It holds one gearmotor of a small robot car down on the circuit board that is its chassis. Datum: the board's top, midway between the two screw holes; x along the shaft toward the wheel, mm.

- The motor lies on the board, 12 wide and 10 high, from x = −10.3 to 13.7. Its front plate, the last 0.8, is full width; behind the plate the gearbox is open.
- Board 1.6 thick, with 2.4 holes at y ±9.5 and 1.6 holes at y ±12.2.
- The wheel turns round the motor's end: from x = 11.8 keep within radius 10.8 of the shaft's axis, 5 above the board; nothing beyond x = 16.
- The wheel pushes up with 44 N at x = 19.1 and turns with 0.03 N·m.
- Motors vary by about 0.1 in height and must be replaceable.
- 10,000 a year.

The 44 N tips the motor outer end up, so the bracket is a saddle over it that runs to x = 15.3. ABS, injection moulded, with 1.3 mm walls and a 1.65 mm roof.

The motor presses the roof with about 54 N at its front edge. Levered over the rear of the feet, that is 54 × 18.6 / 4.9 = 205 N, or 102 N for each M2 screw. At 0.05 N·m a screw clamps with at most 125 N, less the drag of its lock nut, so whether the feet stay down is to be tested. Lock nuts sit in ribbed pockets in the ears, which hold them while the screws are driven from below.

Four pips under the roof flatten on the motor and take up its height tolerance. A rib and a lip on each wall catch the front plate with 0.2 mm play, so the motor can't slide. Two 1.5 mm pegs locate the bracket. The saddle's ends lean 3°, so that the mould's halves can shut on each other across the open channel.

CAD program (build123d, mm):

```python
"""Motor bracket. A saddle over the gearmotor; the shaft points to +x. Its feet seat on the board, and its screws are tightened to 0.05 N m."""

from build123d import *

ON = (Align.CENTER, Align.CENTER, Align.MIN)
UNDER = (Align.CENTER, Align.CENTER, Align.MAX)
DRAFT = 1
MOTOR_X = 30
MOTOR_W = 12
MOTOR_H = 10
GEARBOX_L = 9
PLATES = [(0, 0.7), (3.7, 0.6), (8.2, 0.8)]  # start and thickness
PEG_D = 1.5
PEG_L = 1.3
LEAD_IN = 0.3
BRACKET_X, BRACKET_BACK, BRACKET_L, BRACKET_W, BRACKET_H, BRACKET_LIP = 25.3, 4.9, 20.2, 14.8, 11.7, 1
SHUT_OFF = 3  # degrees that the saddle's ends lean, where the mould's halves shut across the channel
SCREW_PITCH, SCREW_HOLE, EAR_R, EAR_H, EAR_BLEND = 19, 2.4, 3.9, 4, 0.8
NUT_AF, NUT_POCKET, NUT_SEAT, NUT_GRIP = 4, 4.1, 1.8, 0.1  # three ribs in its pocket hold each nut captive
MOTOR_PLAY, ROOF_PLAY, PLATE_PLAY, PEG_PITCH = 0.1, 0.05, 0.2, 24.4
PIP_R, PIP_TIP, PIP_CRUSH, CAN_PIPS, PLATE_PIPS = 0.4, 0.1, 0.15, 5.6, 9


def locating_peg():
    with BuildPart() as peg:
        Cylinder(PEG_D / 2, PEG_L, align=ON)
        chamfer(peg.edges().group_by(Axis.Z)[-1], LEAD_IN)
    return peg.part


def bracket_side(height):
    """The saddle seen from its side, from its feet up to that height."""
    with BuildSketch(Plane.XZ) as outline:
        with Locations((-BRACKET_BACK, 0)):
            Trapezoid(BRACKET_L, height, 90 - SHUT_OFF, align=(Align.MIN, Align.MIN))
    return outline.sketch


face, roof = MOTOR_X + GEARBOX_L - BRACKET_X, MOTOR_H + ROOF_PLAY
with BuildPart() as bracket:
    with BuildSketch():
        with Locations((-BRACKET_BACK, 0)):
            Rectangle(BRACKET_L, BRACKET_W, align=(Align.MIN, Align.CENTER))
    extrude(amount=BRACKET_H, taper=DRAFT / 2)
    extrude(bracket_side(BRACKET_H), BRACKET_W, both=True, mode=Mode.INTERSECT)
    fillet(bracket.edges().group_by(Axis.Z)[-1].filter_by(Axis.X), 0.9)
    with BuildSketch():
        SlotCenterToCenter(SCREW_PITCH, 2 * EAR_R, rotation=90)
    extrude(amount=EAR_H, taper=DRAFT)
    fillet([e for e in bracket.edges().filter_by_position(Axis.Z, EAR_H - 0.01, EAR_H + 0.01) if abs(e.center().Y) > BRACKET_W / 2 + 0.1], 0.6)
    with BuildSketch(Plane.YZ):
        with Locations((0, EAR_H)):
            Rectangle(BRACKET_W + 1.4 * EAR_BLEND, 2 * EAR_BLEND)
        with Locations((0, EAR_H + EAR_BLEND - 0.02)), GridLocations(BRACKET_W + 2 * EAR_BLEND - 0.12, 0, 2, 1):
            Circle(EAR_BLEND, mode=Mode.SUBTRACT)
    extrude(amount=EAR_R - 0.7, both=True)
    # The motor's channel, flared at its mouth; a rib and a lip on each wall catch the gearbox's front plate
    for flare, height, taper in ((0, roof, DRAFT / 2), (LEAD_IN, 3 * LEAD_IN, 20)):
        with BuildSketch():
            Rectangle(3 * BRACKET_L, MOTOR_W + 2 * (MOTOR_PLAY + flare))
            for x, rib in ((face - PLATES[2][1] - PLATE_PLAY - BRACKET_LIP, BRACKET_LIP), (face + PLATE_PLAY, 2 * BRACKET_LIP)):
                with Locations((x + flare, 0)), GridLocations(0, MOTOR_W + 0.8 + 2 * flare, 1, 2):
                    Rectangle(rib - 2 * flare, 2, align=(Align.MIN, Align.CENTER), mode=Mode.SUBTRACT)
        extrude(amount=height, taper=taper, mode=Mode.SUBTRACT)
    for x, pitch in ((0, CAN_PIPS), (face - PLATES[2][1] / 2, PLATE_PIPS)):
        with Locations((x, 0, roof)), GridLocations(0, pitch, 1, 2):
            Cone(PIP_TIP, PIP_R, ROOF_PLAY + PIP_CRUSH, align=UNDER)
    # Nut pockets, with a lead-in on the sides away from the wall
    with BuildPart(mode=Mode.PRIVATE) as pocket:
        with BuildSketch(Plane.XY.offset(EAR_H - LEAD_IN)):
            RegularPolygon(NUT_POCKET / 2, 6, major_radius=False)
        extrude(amount=LEAD_IN + EAR_BLEND, taper=-20)
        split(bisect_by=Plane.XZ.offset(NUT_POCKET / 2), keep=Keep.BOTTOM)
        with BuildSketch(Plane.XY.offset(NUT_SEAT)):
            RegularPolygon(NUT_POCKET / 2, 6, major_radius=False)
            with PolarLocations(NUT_AF / 2 - NUT_GRIP + 0.3, 3, start_angle=30):
                Circle(0.3, mode=Mode.SUBTRACT)
        extrude(amount=EAR_H - LEAD_IN - NUT_SEAT)
    with PolarLocations(SCREW_PITCH / 2, 2, start_angle=90), Locations(Rot(0, 0, -90)):
        add(pocket.part, mode=Mode.SUBTRACT)
    with GridLocations(0, SCREW_PITCH, 1, 2):
        Hole(SCREW_HOLE / 2)
    with GridLocations(0, PEG_PITCH, 1, 2):
        add(locating_peg(), rotation=(180, 0, 0))

result = bracket.part
```
